- Central body of a small three-legged toy figure, handled indoors by children. 100,000 a year.
- Datum: the upright axis, at the level of the hips.
- Carries three 16 mm ABS balls, cemented on for good. Their centres lie 21.8 mm from the axis, 120° apart. Each has a 7.0 mm blind hole, straight to the ball's centre, then narrowing by 6° a side to a floor 4.5 mm beyond.
- A leg's cup, 21 mm across, swings on each ball, straight up and straight down. Its slot for the ball's neck is 8.3 mm wide at its narrowest.
- Top and bottom each accept a push-in plug: 6.9 mm round, 14 mm long, tapering 0.5° a side from 4 mm down. The last 3.5 mm has three flats 2.7 mm from the axis. The fourth side has a sprung barb 0.45 mm high and 2.6 mm wide, 4.9 to 7.3 mm from the shoulder.
- Worst load: 20 N sideways, 42 mm above the top.

The balls are ABS and cemented, so the hub is ABS too, injection moulded and parted through the arms.

The column is 10 mm across at its ends, which leaves 1.5 mm round a 7.0 mm bore. Each port is 14.45 mm deep, so 33 mm of length leaves a web of about 4 mm between them. The thumb's 20 × 42 = 840 N mm puts 11 MPa on the full ring; the latch windows, 2.6 by 3.2 mm, weaken it, so that spot needs a test.

The arms are 9.5 mm thick and end 11 mm short of the ball's centre, at least 0.5 mm clear of the cup. From there a 6.6 mm neck runs on, with 0.8 mm to spare on each side of the slot. Inside the ball it becomes a 6.9 mm stud that leaves 0.1 mm for cement.

Solid arms would sink as they cool. Grooves from below core them, and further recesses core their roots.

The model, in CadQuery:

```python
"""Hub. A column with the set's port at each end, and three arms that end in studs."""

import math
import cadquery as cq

TUBE_D = 9.5
BALL_OFF = 11  # from a tube's end to the centre of its ball
EDGE_R = 0.5
DRAFT, TUBE_DRAFT = 1, 0.7
STUD_PAST = 4.5  # it is straight up to the ball's centre
NOSE_TAPER, STUD_LEAD = 6, 0.4
PLUG_D, PLUG_L, BORE_D = 6.9, 14, 7
BORE_DRAFT, DRAWN_L = 0.5, 6.5  # bore and plug taper alike, from so far before the key
LEAD_IN, SHOULDER_GAP = 0.3, 0.3
TONGUE_TIP = 4.9
KEY_AT, KEY_L = 2.7, 3.5  # three flats on the nose carry the twist, and let it in only with the barb at a window
WINDOW_W = 3.2
CATCH_L = 2.6  # length of each latch window, along the port
COLUMN_D, COLUMN_L = 10, 33
COLUMN_WINDOW = 90  # the windows of both ports face the back
WEB_HOLE_D = 3  # through the web between the two ports
ARM_END, ARM_PITCH = 10.8, 120
SHOULDER_CONE = 8
NECK_D, NECK_L = 6.6, 4.6  # ends just inside the ball
GROOVE_FROM, GROOVE_TO, GROOVE_W, GROOVE_TOP = (7.7, 6, 6), 23.5, 2.6, 0.8  # cores each arm from below
RELIEF_FROM, RELIEF_TO, RELIEF_H = 3.1, 6.5, 3.4
RELIEF_FLOOR = 2.8  # beyond the arm's axis
NOTCH_FROM, NOTCH_TO, NOTCH_AT = 6, 9.8, 1.8  # its walls follow the mould's pull and not the arm's radius
FIT = BORE_D - PLUG_D
KEY_FROM = PLUG_L - KEY_L


def tan(degrees):
    return math.tan(math.radians(degrees))


def turned(points):
    """A solid of revolution about Z through the corners (r, z)."""
    return cq.Workplane("XZ").polyline(points).close().revolve(360, (0, 0, 0), (0, 1, 0))


def about_z(part, angle):
    return part.rotate((0, 0, 0), (0, 0, 1), angle)


def port(depth):
    """The room of a port: the plug's bore with its lead-in, and from that depth on the key for its nose."""
    r, start, end = BORE_D / 2, depth - DRAWN_L, depth + KEY_L + SHOULDER_GAP / 2
    room = turned([
        (0, 0),
        (r + LEAD_IN, 0),
        (r, LEAD_IN),
        (r, start),
        (r - (end - start) * tan(BORE_DRAFT), end),
        (0, end),
    ])
    flat = (
        cq.Workplane("XY")
        .box(BORE_D, BORE_D, PLUG_L, centered=(False, True, False))
        .translate((KEY_AT + FIT / 2, 0, depth))
    )
    for side in (90, 180, 270):
        room = room.cut(about_z(flat, COLUMN_WINDOW + side))
    return room


def window():
    """The latch window of a port."""
    side = WINDOW_W / 2
    part = (
        cq.Workplane("XY")
        .box(TUBE_D - side, WINDOW_W, CATCH_L, centered=(False, True, False))
        .translate((side, 0, TONGUE_TIP))
    )
    return about_z(part, COLUMN_WINDOW)


def stud(neck):
    """The neck that runs on into a ball, along -z from a tube's end."""
    r, end = PLUG_D / 2, -BALL_OFF - STUD_PAST
    return (
        turned([
            (0, 0),
            (neck / 2, 0),
            (neck / 2, -NECK_L),
            (r, -NECK_L - LEAD_IN),
            (r, -BALL_OFF),
            (r - STUD_PAST * tan(NOSE_TAPER), end),
            (0, end),
        ])
        .faces("<Z").edges().chamfer(STUD_LEAD)
    )


def relief(reach=TUBE_D):
    """The deep window in the -y side of the first arm's root, which cores it."""
    drawn = TUBE_D * tan(TUBE_DRAFT)
    outline = (
        cq.Sketch()
        .rect(RELIEF_TO - RELIEF_FROM - drawn, RELIEF_H - drawn)
        .vertices().fillet(EDGE_R)
    )
    return (
        cq.Workplane("XZ", origin=((RELIEF_FROM + RELIEF_TO) / 2, RELIEF_FLOOR, 0))
        .placeSketch(outline)
        .extrude(RELIEF_FLOOR + reach, taper=-TUBE_DRAFT)
    )


def groove(start):
    """The groove that cores an arm and its stud from below."""
    grown = 2 * TUBE_D * tan(DRAFT)
    return (
        cq.Workplane("XY", origin=((start + GROOVE_TO) / 2, 0, GROOVE_TOP - TUBE_D))
        .slot2D(GROOVE_TO - start + grown, GROOVE_W + grown)
        .extrude(TUBE_D, taper=DRAFT)
    )


def column_room():
    """The column's lower port with its window, and half of the hole through the web between the two ports."""
    web_hole = cq.Workplane("XY").circle(WEB_HOLE_D / 2).extrude(COLUMN_L / 2)
    return (
        port(KEY_FROM + SHOULDER_GAP)
        .union(web_hole)
        .union(window())
        .translate((0, 0, -COLUMN_L / 2))
    )


r, column, half = TUBE_D / 2, COLUMN_D / 2, COLUMN_L / 2

arm = (
    turned([(0, -r * tan(SHOULDER_CONE)), (r, 0), (r, ARM_END), (0, ARM_END)])
    .edges("%CIRCLE").edges("<Z").fillet(EDGE_R)
    .union(stud(NECK_D))
    .rotate((0, 0, 0), (0, 1, 0), -90)
    .translate((ARM_END, 0, 0))
)

notch = (
    cq.Workplane("XY", origin=((NOTCH_FROM + NOTCH_TO) / 2, NOTCH_AT + r / 2, NOTCH_AT + r))
    .placeSketch(cq.Sketch().rect(NOTCH_TO - NOTCH_FROM, r).vertices().fillet(EDGE_R))
    .extrude(-r, taper=DRAFT)
)
notch = about_z(notch, ARM_PITCH)

hub = (
    turned([(0, -half), (column, -half), (column + half * tan(TUBE_DRAFT), 0), (column, half), (0, half)])
    .faces("|Z").edges().fillet(EDGE_R)
)
for k in range(3):
    hub = hub.union(about_z(arm, k * ARM_PITCH))
for k, start in enumerate(GROOVE_FROM):
    hub = hub.cut(about_z(groove(start), k * ARM_PITCH))

room = column_room()
hub = hub.cut(room).cut(room.mirror("XY"))
hub = hub.cut(relief())
hub = hub.cut(notch).cut(notch.mirror("XZ"))

result = hub
```
